- Carries a camera head and rolls it endlessly about a level axis, with the head's leads passing through.
- Datum: the front face of the fixed base; distances aft unless said.
- Shaft seal for 25, from 0 to 5. Bearings 6004 (20 bore, 12 wide) from 5 and from 25.
- Slip ring from 44 to 65; its rotor, 12 bore, is pressed on from 44.5 to 63.5, and its leads must get inside the shaft ahead of it.
- The gearmotor's 6 mm square end reaches forward from 64 to 55; up to 2.5 N m.
- The head's flat rear face lies 46 ahead, with four M4 threads on a radius of 20 and a 12 × 2 O-ring round its lead hole.
- Load: the head's 7 kg and a knock of 250 N, 228 ahead.
- 15 m of water; 40 a year.

The shaft stands in water ahead of its seal, so it is turned from stainless 304, in one piece 110 long. The steps follow the order of assembly from the rear: 12.08 to grip the slip ring's rotor, 20 for the bearings, 25 under the seal, then 30 out to the flange. The 25 step is also the front bearing's shoulder. A groove behind the second bearing takes a circlip.

The weakest place is where 20 begins. There (250 + 69) N × 233 mm is 74 N m, and with the 6.3 bore the stress is 96 MPa, under half of what 304 yields at.

The flange is 52 across and 6 thick, flat for the O-ring, with four holes of 4.5. Leads run down the bore and leave by a hole of 4 at 42, just ahead of the slip ring. The rear end has a 6 mm square socket, 12 deep, so the motor plugs in without a coupling.

The part in CadQuery (millimetres):

```python
"""Roll shaft. Hollow for the head's leads, with a square socket for the gearmotor."""

import cadquery as cq

CLEAR = {3: 3.4, 4: 4.5, 5: 5.5, 6: 6.6, 8: 9, 10: 11, 12: 13.5, 16: 17.5}
TIGHT = 0.008  # on the diameter, where the bearings are pressed on: k5
CAMERA_BASE = -130
TILT_X = -358
FORK_BACK = 182
ROLL_SCREWS = 20
ROLL_SQUARE = (6, 12)
ROLL_BEARINGS = (5, 25)
SLIP_RING = (44, 65)
ROLL_BEARING_W = 12
ROLL_LEAD_HOLE = 42.2


def turned(*corners):
    """The half section of a turned piece through corners (radius, z); a third number chamfers that corner."""
    points = []
    for k, c in enumerate(corners):
        p = cq.Vector(*c[:2])
        if len(c) > 2:
            for j in (k - 1, k + 1):
                towards = cq.Vector(*corners[j % len(corners)][:2]) - p
                points.append(p + towards.normalized() * c[2])
        else:
            points.append(p)
    return cq.Workplane("XZ").polyline([(p.x, p.y) for p in points]).close()


ROLL_FLANGE = TILT_X + FORK_BACK - CAMERA_BASE

a, clip, end, r = ROLL_BEARINGS[0], ROLL_BEARINGS[1] + ROLL_BEARING_W, SLIP_RING[1] - 1, 10 + TIGHT / 2

shaft = turned(
    (3.15, ROLL_FLANGE, 0.5), (26, ROLL_FLANGE, 0.5), (26, ROLL_FLANGE + 6, 0.5), (15, ROLL_FLANGE + 6),
    (15, -1, 1), (12.5, -1), (12.5, a, 0.5), (r, a), (r, clip),
    (9.5, clip), (9.5, clip + 1.3), (r, clip + 1.3), (r, clip + 3, 0.3),
    (6.04, clip + 3), (6.04, end, 0.5), (3.15, end),
).revolve(360, (0, 0, 0), (0, 1, 0))

socket = cq.Workplane("XY", origin=(0, 0, end)).rect(ROLL_SQUARE[0], ROLL_SQUARE[0]).extrude(-ROLL_SQUARE[1])
lead_hole = cq.Workplane("XZ", origin=(0, 7, ROLL_LEAD_HOLE)).circle(4 / 2).extrude(6)
screw_holes = (
    cq.Workplane("XY", origin=(0, 0, ROLL_FLANGE + 6))
    .polarArray(ROLL_SCREWS, 45, 360, 4)
    .circle(CLEAR[4] / 2)
    .extrude(-6)
)

result = shaft.cut(socket).cut(lead_hole).cut(screw_holes)
```
